- Holds a piezo stack and presses its friction pad on a moving track. Datum: the frame's back on the board's top; track travel along X.
- Stack: 5 mm long in X, 3 x 2 mm across. It must stay under about 90 N of compression and drive the pad along X.
- Pad: 2 mm in diameter, 1.2 mm high. The track face is at Y 8.4, its middle at Z 1.6.
- A coil spring, 3 mm across and 6.3 mm long when free, gives 20 N when 4.7 mm long. It must act straight behind the pad.
- The pad must follow the track in Y without losing motion in X.
- M1.6 screws at (-8.8, 2.6) and (7.4, 2.6).
- The cover leaves X -11.3 to 9.3 and 7.6 mm of height, but only 3.1 mm up to Y 1, under its back wall; beyond Y 4.3, only X above -9.3. Its inside corner at X -11.3, Y 4.3 has a radius of 1.5 mm.
- 400 a year, 2 kHz at most.

The pad must be free in Y and stiff in X, without play at micrometre steps. A single piece with a flexure does that. It is stainless 420, 3 mm thick, drilled and hardened first; outline, hinge and window are then wire-cut, which puts no force on the thin webs.

Two screw blocks stand on a spine. From one, a leaf 0.35 mm thick and 1 mm long carries a yoke round the stack. At the pad, 9.7 mm away, the leaf adds about 21 N/mm to the coil spring's 12.5 N/mm, so 0.05 mm of misfit changes the 20 N by about 1.7 N.

The yoke's window is 4.96 mm long, 0.04 mm under the stack. Two bowed straps, 0.3 mm thick, stretch by that much and keep the ceramic squeezed; pinching the bows opens the window. At the free end a shoe has a notch for the pad, with the spring's seat straight behind it. The moving part is relieved by 0.2 mm below, to clear the board.

The part in CadQuery (millimetres):

```python
"""Motor frame."""

import cadquery as cq

BOND = 0.05
PIEZO_W = 25.4
MOTOR_Y = -21.1
MOTOR_X, MOTOR_H = (-11.2, 9.2), 3
MOTOR_SCREWS, MOTOR_HOLE, SPINE, SEAT_DEPTH = [(-8.8, 2.6), (7.4, 2.6)], 1.8, 1.4, 0.4
ANCHOR_X, BLOCK_X, BLOCK_Y, HINGE_Y, HINGE_T, WIRE_R = -7, 5.6, 4.2, 3.5, 0.35, 0.2
YOKE_LIFT = 0.2  # the yoke swings clear of the board
STACK = (5, 3, 2)
STACK_X = -2.3
STACK_Y = 5
SQUEEZE, YOKE_END, STRAP_GAP, STRAP_T, STRAP_L, BOW, BOW_FOOT, BOW_TOP = 0.04, 1.2, 0.45, 0.3, 5.8, 0.8, 4, 2
HEEL_X, TOE_X = (STACK_X + s * (STACK[0] / 2 + YOKE_END) for s in (-1, 1))
COIL_SEAT = 3.6
SHOE_BACK, SHOE_FACE, SHOE_LIP = 5.7, 7.9, 0.4
SHOE_X = TOE_X + COIL_SEAT / 2
BUTTON_D = 2
BUTTON_H = 1.2
BUTTON_Y = -PIEZO_W / 2 - MOTOR_Y - BUTTON_H
COVER_R = 1.5


def strap(side, offset):
    """One edge of the yoke's strap toward the spine (-1) or toward the track (1), anticlockwise about the stack."""
    bow = ((BOW_FOOT, 0), (BOW_TOP, BOW), (-BOW_TOP, BOW), (-BOW_FOOT, 0))
    return [(STACK_X + side * span / 2, STACK_Y + side * (offset + rise), WIRE_R) for span, rise in bow]


def motor_outline():
    """Two screw blocks on a spine. The yoke swings on a leaf hinge at its heel; its toe carries the shoe, with seats for pad and spring."""
    half, leaf0, leaf1 = STACK[1] / 2 + STRAP_GAP + STRAP_T, HINGE_Y - HINGE_T / 2, HINGE_Y + HINGE_T / 2
    root, seat, floor, lip = STACK_X + STRAP_L / 2, TOE_X + COIL_SEAT, SPINE - SEAT_DEPTH, SHOE_BACK - SEAT_DEPTH
    notch0, notch1 = (SHOE_X + s * (BUTTON_D + BOND) / 2 for s in (-1, 1))
    spine = [(MOTOR_X[0], 0), (MOTOR_X[1], 0), (MOTOR_X[1], BLOCK_Y), (BLOCK_X, BLOCK_Y), (BLOCK_X, SPINE, WIRE_R),
             (seat, SPINE), (seat, floor, WIRE_R), (TOE_X, floor, WIRE_R), (TOE_X, SPINE), (ANCHOR_X, SPINE, WIRE_R)]
    shoe = [(TOE_X, STACK_Y - half), (TOE_X, SHOE_BACK, WIRE_R), (seat, SHOE_BACK, WIRE_R), (seat, lip), (seat + SHOE_LIP, lip),
            (seat + SHOE_LIP, SHOE_BACK + SHOE_LIP), (notch1 + SHOE_LIP, SHOE_FACE), (notch1, SHOE_FACE), (notch1, BUTTON_Y, WIRE_R),
            (notch0, BUTTON_Y, WIRE_R), (notch0, SHOE_FACE), (root, SHOE_FACE), (root, STACK_Y + half, WIRE_R)]
    return [*spine, (ANCHOR_X, leaf0, WIRE_R), (HEEL_X, leaf0, WIRE_R), (HEEL_X, STACK_Y - half), *strap(-1, half), *shoe, *strap(1, half),
            (HEEL_X, STACK_Y + half), (HEEL_X, leaf1, WIRE_R), (ANCHOR_X, leaf1, WIRE_R), (ANCHOR_X, BLOCK_Y), (MOTOR_X[0], BLOCK_Y, COVER_R)]


def yoke_window():
    """The room for the stack, between two anvils."""
    anvil, edge, half, points = (STACK[0] - SQUEEZE) / 2, STACK[1] / 2, STACK[1] / 2 + STRAP_GAP, []
    corner = [(anvil, edge), (STRAP_L / 2, edge, WIRE_R), (STRAP_L / 2, half, WIRE_R)]
    for side in (-1, 1):
        first, last = ([(STACK_X + end * x, STACK_Y + side * y, *radius) for x, y, *radius in corner] for end in (side, -side))
        points += first + strap(side, half) + last[::-1]
    return points


def rounded(outline):
    """A sketch from (x, y[, corner radius]) points."""
    sketch = cq.Sketch().polygon([point[:2] for point in [*outline, outline[0]]])
    for x, y, radius in (point for point in outline if len(point) == 3):
        sketch = sketch.reset().vertices(cq.selectors.NearestToPointSelector((x, y, 0))).fillet(radius)
    return sketch.reset()


window = cq.Workplane("XY").placeSketch(rounded(yoke_window())).extrude(MOTOR_H)
relief = (
    cq.Workplane("XY")
    .box(BLOCK_X - ANCHOR_X, 2 * STACK_Y, YOKE_LIFT, centered=False)
    .edges("|Z")
    .fillet(COVER_R)
    .translate((ANCHOR_X, SPINE, 0))
)

frame = cq.Workplane("XY").placeSketch(rounded(motor_outline())).extrude(MOTOR_H).cut(window).cut(relief)
screw_holes = cq.Workplane("XY").pushPoints(MOTOR_SCREWS).circle(MOTOR_HOLE / 2).extrude(MOTOR_H)

result = frame.cut(screw_holes)
```
